Two fingers of a cup gripper must close together, though only one is driven. This gear sits on the second finger and meshes with the driven one.
- Both fingers turn on Ø6 steel pins, 28 mm apart. The two move equally, in opposite directions, through 15°.
- The driven gear has module 1, 28 teeth and a 20° pressure angle, and is 6 mm thick. With the fingers closed, its tooth nearest the line between the pivots stands 3.2° from that line, toward the fingertips.
- The gear lies flat against its finger, which has two Ø3 threaded holes at radius 8.5, opposite each other. With the fingers closed, the line through these holes is square to the line between the pivots.
- A shelf runs 0.2 mm below the gear, so nothing may stand out there.
- The drive gives at most 3 N m, shared by the two fingers.
- No regular greasing; drinks may splash it. 4,000 a year.

Equal and opposite motion at 28 mm asks for a 28-tooth gear of module 1, like its mate. The second finger's half of the drive is 1.5 N m, or 107 N at the teeth. Over a 6 mm face that bends them with about 50 MPa, which brass carries easily. If this finger alone strikes something, all 3 N m passes through the teeth: 214 N and about 100 MPa, which brass bar still carries. Brass also runs on a steel pin with little grease and doesn't rust. The blank is turned from C360 bar and hobbed.

Two M3 countersunk screws hold the gear to the finger and end flush, clear of the shelf. At radius 8.5 their heads leave material both to the bore and to the tooth roots.

The screw holes are turned 3.2°, a quarter of a tooth pitch, from the centre of a tooth. With both gears made so, a tooth meets a gap when the fingers stand alike. The teeth are thinned slightly for backlash, so that they don't bind.

CAD program (CadQuery, mm):

```python
"""Gripper gear."""

import math
import cadquery as cq

PIVOT_D = 6
MODULE = 1
GEAR_TEETH = 28
GEAR_T = 6
GEAR_SCREW_R = 8.5
PIVOT_Y = MODULE * GEAR_TEETH / 2
CLEARANCE = {2: 2.4, 2.5: 2.9, 3: 3.4, 4: 4.5, 5: 5.5, 6: 6.6, 8: 8.5}
FLIP = cq.Plane(origin=(0, 0, 0), xDir=(1, 0, 0), normal=(0, 0, -1))


def sin(degrees):
    return math.sin(math.radians(degrees))


def cos(degrees):
    return math.cos(math.radians(degrees))


def tan(degrees):
    return math.tan(math.radians(degrees))


def polar(r, degrees):
    return (r * cos(degrees), r * sin(degrees))


def countersunk(workplane, m):
    """A hole down from the workplane for an ISO 10642 screw."""
    return workplane.cskHole(CLEARANCE[m], 2 * 1.12 * m, 90)


GEAR_PHASE = 90 / GEAR_TEETH  # a quarter pitch, so that two like gears mesh
BACKLASH = 0.08

base = PIVOT_Y * cos(20)


def half_tooth(r):
    pressure = math.acos(min(base / r, 1))
    return math.degrees((math.pi * MODULE / 2 - BACKLASH) / (2 * PIVOT_Y) + tan(20) - math.radians(20) - math.tan(pressure) + pressure)


root, flank = PIVOT_Y - 1.25 * MODULE, (base, PIVOT_Y, PIVOT_Y + MODULE)

profile = cq.Workplane("XY").moveTo(*polar(base, -half_tooth(base)))
for turn in (k * 360 / GEAR_TEETH for k in range(GEAR_TEETH)):
    rise, fall = ([polar(r, turn + side * half_tooth(r)) for r in flank] for side in (-1, 1))
    following = turn + 360 / GEAR_TEETH - half_tooth(base)
    profile = (
        profile.threePointArc(rise[1], rise[2])
        .lineTo(*fall[2])
        .threePointArc(fall[1], fall[0])
        .lineTo(*polar(root, turn + half_tooth(base)))
        .lineTo(*polar(root, following))
        .lineTo(*polar(base, following))
    )

part = (
    profile.close()
    .extrude(GEAR_T)
    .faces(">Z")
    .workplane(origin=(0, 0, 0))
    .hole(PIVOT_D + 0.03)
)
screws = part.copyWorkplane(cq.Workplane(FLIP)).polarArray(GEAR_SCREW_R, GEAR_PHASE, 360, 2)

result = countersunk(screws, 3)
```
